This plate stiffens the inner side of a plastic artificial shin and ties the knee axis to the lower pivot of an oil brake. From the knee axis, x runs back and z up; y is the distance from the leg's middle plane.

- It is glued to a flat in the shin that lies at y = 30.2 mm at z = 27, 28.6 at z = -122 and 21 at z = -230. In front of about x = -16 the shin's wall curves in from this flat, to about y = 24 at x = -37.
- At x = 0, z = 0 it holds a 20 mm bearing sleeve, whose flange, 21.4 x 1.5 mm, starts at y = 23.05.
- At x = 8, z = -165 it holds a 15 mm pivot sleeve, whose 18 mm flange rests on it at y = 20.1.
- The brake pushes the two sleeves apart with 5.2 kN.
- The knee's bend stop, at y = 20 to 22.9, pushes forward and up at 45 degrees, on a face 21 mm from the axis, between about x = -24 and -37.
- Elsewhere the moving knee head needs the room up to y = 22.
- 1,500 a year.

The pull between the sleeves should close in metal, so I mill the plate from 7075-T6 and anodise it. Its outer face follows the shin's two slopes with 0.05 mm for glue, and is bevelled toward the front, where the wall curves in.

Both sleeves are pressed in. The upper eye keeps 4.3 mm of wall round its bore and the lower one 5 mm. If each wall takes half of 5.2 kN, they see about 93 and 96 MPa before notch effects. The web between them runs about 6 mm off the line of pull, so bending joins the tension: about 135 MPa near z = -45, where it is 18 mm wide and 6.3 thick.

The inner face lies at y = 23.05, clear of the knee head. It steps in to 20.1 mm at two places only: a boss under the pivot sleeve's flange, and a lug on a forward arm, whose 45 degree face takes the bend stop. A recess sinks the bearing sleeve's flange.

The model, in OpenSCAD:

```openscad
// Inner side plate. It lies at negative y; the brief's y is the plain distance.

$fn = 180;
eps = 0.01;

FLEXION = 135;
PIVOT = [8, -165];
BOND = 0.1;
CHEEK_Y = 35;
HEAD_HALF = 22;
THRUST_WASHER = [12.2, 20, 1];
AXIS_INSERT_Y = HEAD_HALF + THRUST_WASHER[2] + 0.05;
AXIS_INSERT_D = 20;
AXIS_FLANGE_D = 21.4;
AXIS_FLANGE_T = 1.5;
AXIS_INSERT_L = CHEEK_Y - AXIS_INSERT_Y;
STOP_UNDER = -17;
STOP_EAR = 4;
SIDE_PLATE = [[21.2, 14.3, 14.3], [-12, 14.3, 20], [-37.5, 6, 3], [-37.5, -9, 3], [-13, -42, 30], [-4.5, -90, 60], [-4.5, -177.5, 12.4], [22.2, -177.5, 12.4], [3.3, -30, 30]];
SIDE_LAND = [[30.2, 27], [28.6, -122], [21, -230]];  // y, z: the flat in the shin that the plate is glued to
SIDE_BEVEL = [[-14, 30], [-40, 23]];  // x, y
SIDE_BOSS_Y = 20.1;
SIDE_BOSS = [[-12, -185], [5.5, -108, 3], [28, -185]];
SIDE_LUG = [for (x = [42, 10.5]) flexed(x, STOP_UNDER - STOP_EAR), [-24, 20]];
PIVOT_INSERT_D = 15;

// x, z of a point that turns with the flexed arm
function flexed(x, z) = [
    x * cos(FLEXION) + z * sin(FLEXION),
    -x * sin(FLEXION) + z * cos(FLEXION)
];

function xy(corner) = [corner[0], corner[1]];
function unit(v) = v / norm(v);

// Arc of radius r in the corner p, between the directions a and b of its edges
function arc(p, a, b, r) =
    let (
        angle = acos(a * b),
        centre = p + unit(a + b) * r / sin(angle / 2),
        first = p + a * r / tan(angle / 2) - centre,
        start = atan2(first[1], first[0]),
        sweep = sign(a[1] * b[0] - a[0] * b[1]) * (180 - angle),
        steps = max(2, ceil($fn * abs(sweep) / 360))
    )
    [for (i = [0:steps]) centre + r * [cos(start + sweep * i / steps), sin(start + sweep * i / steps)]];

// A face through corners [x, y] or [x, y, radius].
module outline(corners) {
    n = len(corners);
    polygon([
        for (i = [0:n - 1])
            let (
                p = xy(corners[i]),
                a = unit(xy(corners[(i + n - 1) % n]) - p),
                b = unit(xy(corners[(i + 1) % n]) - p)
            )
            each len(corners[i]) == 3 ? arc(p, a, b, corners[i][2]) : [p]
    ]);
}

// Stands an x, z profile up, from y0 to y1 away from the middle plane
module upright(y0, y1) {
    rotate([90, 0, 0])
        translate([0, 0, y0])
            linear_extrude(y1 - y0)
                children();
}

module between_lands(gap = 0) {
    side = [for (p = SIDE_LAND) [p[0] - gap, p[1]]];
    rotate([90, 0, 90])
        linear_extrude(140, center = true)
            polygon([each side, for (i = [len(side) - 1:-1:0]) [-side[i][0], side[i][1]]]);
}

module bevel() {
    x0 = SIDE_BEVEL[0][0];
    y0 = SIDE_BEVEL[0][1];
    x1 = SIDE_BEVEL[1][0];
    y1 = SIDE_BEVEL[1][1];
    mirror([0, 1, 0])
        linear_extrude(200, center = true)
            polygon([[x1, y1], [2 * x0 - x1, 2 * y0 - y1], [x1, 2 * y0 - y1]]);
}

// Both bearing inserts are pressed into it, and the stop block bears on the lug of its arm.
module side_plate() {
    difference() {
        intersection() {
            upright(SIDE_BOSS_Y, CHEEK_Y)
                outline(SIDE_PLATE);
            union() {
                upright(AXIS_INSERT_Y, CHEEK_Y + 1)
                    translate([-60, -200])
                        square([120, 240]);
                upright(SIDE_BOSS_Y - 1, AXIS_INSERT_Y + 1) {
                    outline(SIDE_BOSS);
                    outline([each SIDE_LUG, [SIDE_LUG[0][0], SIDE_LUG[2][1]]]);
                }
            }
            between_lands(BOND / 2);
        }
        bevel();
        upright(SIDE_BOSS_Y - 1, CHEEK_Y + 1) {
            circle(d = AXIS_INSERT_D);
            translate(PIVOT)
                circle(d = PIVOT_INSERT_D);
        }
        upright(AXIS_INSERT_Y - eps, AXIS_INSERT_Y + AXIS_FLANGE_T)
            circle(AXIS_FLANGE_D / 2 + 0.1);
    }
}

side_plate();
```
